A drone's camera tilts between two yoke arms. A motor with its own bearings holds one side; this stub supports the other and lets the camera's cables through. Datum: the camera housing's outer face on the tilt axis, distances outward in mm.

- Bearing 6801 (12 × 21 × 5) sits in the camera's hub from 5.5 to 10.5. The hub is 25 across there and turns with the camera.
- The yoke arm's face is at 16.5. It has a 15 mm centre hole through 3 mm of metal, and four M2.5 screws come through on a 22 mm circle.

The camera weighs about 1 kg; at 4 g this side takes 20 N. It tilts through 134° at 120°/s. Heat and tolerances change the yoke's width slightly, and that must not load the bearings. The cable bundle needs 8 mm. We build 200 a year.

The bearing's journal and the yoke's pilot must share one axis, so the stub is turned in one piece, and the four M2.5 threads are added by milling. 7075 suits the thin journal and small threads.

The stub must float. A standard bearing's bore may be 0.008 mm under 12 mm, so a journal only 0.004 mm under could be 0.004 mm too thick to slide, and heat tightens aluminium in steel further. The journal is therefore drawn at 11.978 mm, and its finished diameter must lie within 11.973–11.984 mm (f6), anodising included. The thickest journal in the smallest bore still has 0.008 mm of play, of which 40 °C of warming takes about 0.006 mm. The shoulder stops 0.9 mm short of the inner ring, so a yoke that grows or shrinks a little moves the stub and pushes on nothing.

The bore is 8.4 mm for the cables, with its edges eased at both ends. That leaves a 1.8 mm wall in the journal, ample for 20 N.

The flange is 28 mm across and 3 mm thick, and starts 3 mm outside the turning hub. A 15 mm pilot, 1.2 mm high, centres it in the yoke arm.

The model, in CadQuery:

```python
"""Pitch stub."""

import cadquery as cq

LEAD_IN = 0.4
SLIP = 0.04  # off the shaft of a pilot or pin
JOURNAL_FIT = -0.022  # slides in the smallest standard bore; f6, 11.973 to 11.984 with its anodising
DRIVE_HEIGHT = 16.5
DRIVE_BEARING, DRIVE_BEARINGS, DRIVE_WASHER = (12, 21, 5), (-4, 5.5), 0.9  # 6801; where it starts (the second value; the first is the motor's); the free gap from its inner ring to the shoulder, with no washer
DRIVE_FLOOR = 13.5
DRIVE_SHAFT_BOLT_R = 11
DRIVE_BORE = 8.4
SHAFT_PILOT = 15

DRIVE_JOURNAL_R, DRIVE_SHOULDER = (DRIVE_BEARING[0] + JOURNAL_FIT) / 2, DRIVE_BEARINGS[1] + DRIVE_BEARING[2] + DRIVE_WASHER


def flanged_shaft(end, journal, rim):
    """A hollow shaft in one piece with its flange and pilot: the journal's points from the end up, and those of the flange's rim."""
    bore, pilot, top = DRIVE_BORE / 2, (SHAFT_PILOT - SLIP) / 2, DRIVE_HEIGHT + 1.2
    return [(bore, end + 0.3), (bore + 0.3, end), *journal, (DRIVE_JOURNAL_R, DRIVE_SHOULDER), (8, DRIVE_SHOULDER), (8, DRIVE_FLOOR), *rim,
            (pilot, DRIVE_HEIGHT), (pilot, top - 0.3), (pilot - 0.3, top), (bore + 1, top), (bore, top - 1)]


STUB_END = DRIVE_BEARINGS[1] - 1
PITCH_STUB_SECTION = flanged_shaft(STUB_END, [(DRIVE_JOURNAL_R - LEAD_IN, STUB_END), (DRIVE_JOURNAL_R, STUB_END + LEAD_IN)], [(14, DRIVE_FLOOR), (14, DRIVE_HEIGHT)])

result = (
    cq.Workplane("XZ")
    .polyline(PITCH_STUB_SECTION)
    .close()
    .revolve(360, (0, 0, 0), (0, 1, 0))
)

bolt_holes = (
    cq.Workplane("XY", origin=(0, 0, DRIVE_FLOOR))
    .polarArray(DRIVE_SHAFT_BOLT_R, 45, 360, 4)
    .circle(2.5 / 2)
    .extrude(DRIVE_HEIGHT - DRIVE_FLOOR)
)

result = result.cut(bolt_holes)
```
